Yearly need: 200,000. The part is the rear half of a two-piece humping back on a crawling toy. Datum is its lower pivot, arch upright; x back, y right, z up, in mm.

Below, it turns by about 13° on two 2.5 pins, between collars at y ±13.4 and heads at y ±15.2, which are formed after fitting. Above, at x −9.8, z 19.2, it meets the front arch. That one brings a tab 10.4 wide with two lugs, each 1.1 thick and of 2 mm radius, with outer faces at y ±5.2 and 2.2 bores that are open to the rear and snap over a 2.0 journal. The two arches fold by 25° against each other, and a wedge opens between their edges when the toy stretches. Nobody should see the works through it. The front arch is hollow, about 14.3 half wide inside. The drive can spare next to no force for friction.

The opening wedge decides the shape. Ahead of its seam the arch steps in from about 15.1 to 13.8 mm half width and runs on as a skirt, which slides inside the front arch with about 0.5 mm a side. A skirt that ends 7 mm ahead of the seam at the hem, and at the seam itself at the top, covers the gap only when the toy is drawn together: at full stretch it stops about 6 mm short of the front arch at the hem, and the works show. So this one runs 10.7 mm ahead of the seam at the hem and 2 mm at the top, with its lower edge straight from the ear.

That still leaves 2.7 mm open at the hem, and a skirt longer again would run still further into the front body's shell when the toy draws together. So the front arch's designer is asked to bring that arch's rear edge back by 3.7 mm at the hem, tapering to nothing at the hinge, with its inside kept 14.3 half wide. The two then lap by about 1 mm at full stretch, and drawn together the front arch's edge stays about 0.6 mm clear of the seam. Where the front shell ends now, this skirt would run about 0.3 mm into it and stall the toy. The front shell's designer is asked to end it 1 mm sooner, which leaves the skirt about 0.7 mm of room there. Both changes must be settled before this part is made.

A notch 10.8 mm wide takes the tab with 0.2 mm on each side. From cheeks beside it, two stubs of 2.0 mm diameter point inward by 1.4 mm, enough to carry the full 1.1 mm of each lug. They are plain journals: the snap is in the lugs, so nothing here has to flex.

The part is injection moulded in ABS with a 1.1 mm wall. The cavity reaches through the notch to form the stubs, and core pins form the 2.7 mm holes in the ears. The thin legs spread to pass over the lower pins.

CAD program (FreeCAD, mm):

```python
"""Rear arch."""

import math
import FreeCAD as App
import Part
from FreeCAD import Vector

PLAY = 0.2  # on the diameter of a pivot
DRAFT = 1
WALL = 1.1
SKIN_DRAFT = 1.5
BARREL_FORM = (2.3, 4.4)
FRONT_PIVOT, REAR_PIVOT = (29.3, 10), (61.5, 8.7)
ARCH_PIN_D = 2.5
FRONT_TILT, REAR_TILT = 18, -17
ARCH_BASE = -6
REAR_ARCH = [(-12, 14.9, 21.9), (-8.2, 15.5, 22.6), (-4.4, 15.5, 21.3), (-0.6, 15.1, 18.3), (3.2, 14.8, 14.4)]
SKIRT = [(-24.5, 13.5, 18), (-19, 13.5, 19), (-13.5, 13.8, 19.9), (-8, 13.8, 20)]
EAR_R = 2.8
REAR_ARCH_SEAM, REAR_ARCH_THROAT, REAR_ARCH_LEAN = -11, -0.8, 2
SKIRT_CORNER = (-21.7, 0)  # laps the front arch at full stretch once that one's edge comes back by 3.7
SKIRT_LEAD = 2  # of the skirt's top ahead of the seam
HINGE_ON_FRONT = (12, 18.8)
SEAM_KNEE, SEAM_RELIEF = 18.3, 20  # above the hinge both seams are cut back
NOTCH_W = 10.8
NOTCH_REACH = 1.4
STUB_D = 2
STUB_L = 1.4


def polar(r, angle, about=(0, 0)):
    return (about[0] + r * math.cos(math.radians(angle)), about[1] + r * math.sin(math.radians(angle)))


def slope(angle):
    return math.tan(math.radians(angle))


def turned(point, angle):
    return polar(math.hypot(*point), math.degrees(math.atan2(point[1], point[0])) + angle)


HINGE = tuple(p + d for p, d in zip(FRONT_PIVOT, turned(HINGE_ON_FRONT, -FRONT_TILT)))
HINGE_ON_REAR = turned((HINGE[0] - REAR_PIVOT[0], HINGE[1] - REAR_PIVOT[1]), REAR_TILT)


def side_line(*points):
    """Polyline in the side view, from (x, z) points."""
    return Part.makePolygon([Vector(x, 0, z) for x, z in points])


def slab(wire, start, end):
    """A closed side view, extruded from y = start to y = end."""
    face = Part.Face(wire)
    face.translate(Vector(0, start, 0))
    return face.extrude(Vector(0, end - start, 0))


def evenly(points, count):
    """Points at even steps along a fine line."""
    run = [0]
    for a, b in zip(points, points[1:]):
        run.append(run[-1] + math.dist(a, b))
    between = []
    i = 0
    for k in range(1, count):
        s = run[-1] * k / count
        while run[i + 1] <= s:
            i += 1
        t = (s - run[i]) / (run[i + 1] - run[i])
        between.append(tuple(u + (v - u) * t for u, v in zip(points[i], points[i + 1])))
    return [points[0], *between, points[-1]]


def girth(half, high, form, z):
    """A lobe's half width at height z above its base: drafted below, round above."""
    return (half - slope(SKIN_DRAFT) * z) * max(1 - (z / high) ** form[1], 0) ** (1 / form[0])


def flank(half, high, form, count):
    """A lobe's side up to its crown, as (half width, height)."""
    heights = [high - high * (1 - k / 300) ** 3 for k in range(301)]
    return evenly([(girth(half, high, form, z), z) for z in heights], count)


def barrel(rows, base, inset=0):
    """A segment's lobe, lofted along x through hoops."""
    hoops = []
    for (x, half, top), before, after in zip(rows, (rows[0], *rows), (*rows[1:], rows[-1])):
        drop = inset * math.hypot(1, (after[2] - before[2]) / (after[0] - before[0]))  # keeps the wall even where the back slopes
        side = flank(half - inset, top - drop - base, BARREL_FORM, 12)
        line = [Vector(x, -y, base + z) for y, z in side] + [Vector(x, y, base + z) for y, z in side[-2::-1]]
        curve = Part.BSplineCurve()
        curve.interpolate(Points=line, Parameters=[float(k) for k in range(len(line))])
        hoops.append(Part.Wire([curve.toShape(), Part.makeLine(line[-1], line[0])]))
    return Part.makeLoft(hoops, True, False, False, 8)


def rear_arch_seam(height, back=0):
    return (REAR_ARCH_SEAM + back + height * slope(DRAFT), height)


def rear_arch_outline():
    """Side view of the rear arch with its skirt and ear."""
    knee = rear_arch_seam(SEAM_KNEE + 0.7)
    skirt_top = rear_arch_seam(SEAM_KNEE + 0.7, -SKIRT_LEAD)
    line = side_line(
        (0, EAR_R),
        (REAR_ARCH_THROAT, EAR_R),
        polar(23, 90 + REAR_ARCH_LEAN, (REAR_ARCH_THROAT, EAR_R)),
        polar(7, 90 - SEAM_RELIEF, knee),
        knee,
        skirt_top,
        SKIRT_CORNER,
        (0, -EAR_R),
    )
    ear = Part.Arc(Vector(0, 0, -EAR_R), Vector(EAR_R, 0, 0), Vector(0, 0, EAR_R)).toShape()
    return Part.Wire([*line.Edges, ear])


def rear_arch_skin(inset=0):
    """The arch's lobe behind its seam, and the stepped-in skirt ahead of it."""
    low, high = rear_arch_seam(-20, inset), rear_arch_seam(40, inset)
    behind = slab(side_line(low, (20, -20), (20, 40), high, low), -30, 30)
    lobe = barrel(REAR_ARCH, ARCH_BASE, inset).common(behind)
    skirt = barrel(SKIRT, ARCH_BASE + 0.3, inset).cut(behind)
    return lobe.fuse(skirt)


def notch_outline():
    """Side view of the notch that takes the front arch's tab and lugs."""
    u, w = HINGE_ON_REAR
    edge = polar(NOTCH_REACH, REAR_TILT, HINGE_ON_REAR)
    return side_line((u - 6, w - 4), (edge[0], w - 4), edge, polar(7, 90 + REAR_TILT, edge), (u - 6, w + 7), (u - 6, w - 4))


u, w = HINGE_ON_REAR
cheek_outline = side_line((u - 2, w - 1.5), (u + 1.5, w - 1.5), (u + 2.6, w + 4), (u - 2, w + 4), (u - 2, w - 1.5))
cheeks = [slab(cheek_outline, side * NOTCH_W / 2, side * (NOTCH_W / 2 + WALL)) for side in (-1, 1)]
stubs = [
    Part.makeCylinder(STUB_D / 2, STUB_L + 0.3, Vector(u, side * (NOTCH_W / 2 - STUB_L), w), Vector(0, side, 0))
    for side in (-1, 1)
]

arch = rear_arch_skin().common(slab(rear_arch_outline(), -20, 20))
arch = arch.cut(rear_arch_skin(WALL).cut(cheeks))
arch = arch.cut(slab(notch_outline(), -NOTCH_W / 2, NOTCH_W / 2))
arch = arch.fuse(stubs)
arch = arch.cut(Part.makeCylinder((ARCH_PIN_D + PLAY) / 2, 40, Vector(0, -20, 0), Vector(0, 1, 0)))

result = arch.removeSplitter()
Part.show(result)
```
